Design the lid over the ballast pockets of a pool cleaner. It also hangs the whole base from the foot above, and a soft skirt turns on it.

Heights are from the floor, the rest from the upright axis. The ASA tray below is flat at 15 mm and 146 mm across, with pockets out to a radius of 71.5 mm. Two 4 mm studs rise 1.3 mm from it, 61 mm out on one diagonal. The skirt's hub runs at 16.5 mm, outside a radius of 52.5 mm.

The foot's neck, also ASA, ends at 16.5 mm. On its left and right it has a recess 4 mm deep, bounded by a flat wall 38.5 mm from the axis and a round one of radius 49 mm. A square of 72.5 mm, its corners cut at 98.5 mm diameter, must stay open in the middle.

Pulling the cleaner off the floor loads the lid with up to 60 N. Chlorinated water. 30,000 a year.

Tray and neck are both ASA, so an ASA lid can be solvent cemented to both: one joint seals the steel, the other carries the base. It is injection moulded in a two-plate mould that parts at the flat underside.

The plate fills the 1.5 mm between tray and skirt and is 146 mm across, so it covers every pocket. Its smooth top is the skirt's running face. Two 4.2 mm holes drop over the studs and place it while the cement sets.

Two keys rise 3 mm into the neck's recesses, with 0.1 mm for cement. Each is about 110 mm round. Counting 2 mm of bonded height, the two have 2 × 110 × 2 = 440 mm², so 60 N gives 0.14 MPa.

The keys are hollow with 1.5 mm walls, to match the plate and avoid sink marks. The middle opening keeps the full size asked for.

CAD program (build123d, mm):

```python
"""Ballast lid. It is cemented over the pockets and seals the weights in. The skirt turns on it, and its two keys fit into the recesses of the foot's neck."""

from build123d import *

WALL, DRAFT = 2.5, 0.6
CEMENT = 0.1  # bond line
HUB_UNDER = 16.5
PADS = 4
TRAY_R = 73
TRAY_WALL = 1.5
TRAY_TOP = HUB_UNDER - TRAY_WALL
WELL_HALF, WELL_R = 36.4, 49.4  # middle opening at floor level: half its width, and the radius that cuts its corners
STUD_D, STUD_R, KEY_H = 4, 61, 3
NECK_R, GUIDE_X = 51.5, 36  # outside of the neck, and the inner face of the 2.5 mm flat walls beside its recesses
ROOM_FLOOR = 20.5
BOTTOM = (Align.CENTER, Align.CENTER, Align.MIN)


def turned(points):
    """A solid of revolution about Z, from (radius, height) corners."""
    with BuildPart() as solid:
        with BuildSketch(Plane.XZ):
            Polygon(*points, align=None)
        revolve(axis=Axis.Z)
    return solid.part


def well(inset=0, top=ROOM_FLOOR):
    """The square opening in the middle, from the floor up; it narrows as it rises."""
    with BuildPart() as opening:
        with BuildSketch():
            Rectangle(2 * (WELL_HALF - inset), 2 * (WELL_HALF - inset))
            Circle(WELL_R - inset, mode=Mode.INTERSECT)
        extrude(amount=top, taper=DRAFT)
    return opening.part


with BuildPart() as key:
    with BuildSketch(Plane.XY.offset(HUB_UNDER)) as plan:
        Circle(NECK_R - WALL - CEMENT)
        split(bisect_by=Plane.YZ.offset(GUIDE_X + WALL + CEMENT))
        fillet([v for v in plan.vertices() if abs(v.Y) > 1], 2)
    extrude(amount=KEY_H, taper=DRAFT)
    chamfer(key.faces().sort_by(Axis.Z)[-1].edges(), 0.4)
    with BuildSketch(Plane.XY.offset(HUB_UNDER)):
        add(offset(plan.sketch, -TRAY_WALL, mode=Mode.PRIVATE))
    extrude(amount=KEY_H, taper=-DRAFT, mode=Mode.SUBTRACT)
with BuildPart() as lid:
    add(turned([(0, TRAY_TOP), (TRAY_R, TRAY_TOP), (TRAY_R - 0.05, HUB_UNDER - 0.5), (TRAY_R - 0.5, HUB_UNDER), (0, HUB_UNDER)]))
    add(well(), mode=Mode.SUBTRACT)
    with PolarLocations(STUD_R, 2, start_angle=180 / PADS):
        Cylinder(STUD_D / 2 + CEMENT, HUB_UNDER, align=BOTTOM, mode=Mode.SUBTRACT)
    with PolarLocations(0, 2):
        add(key.part)

result = lid.part
```
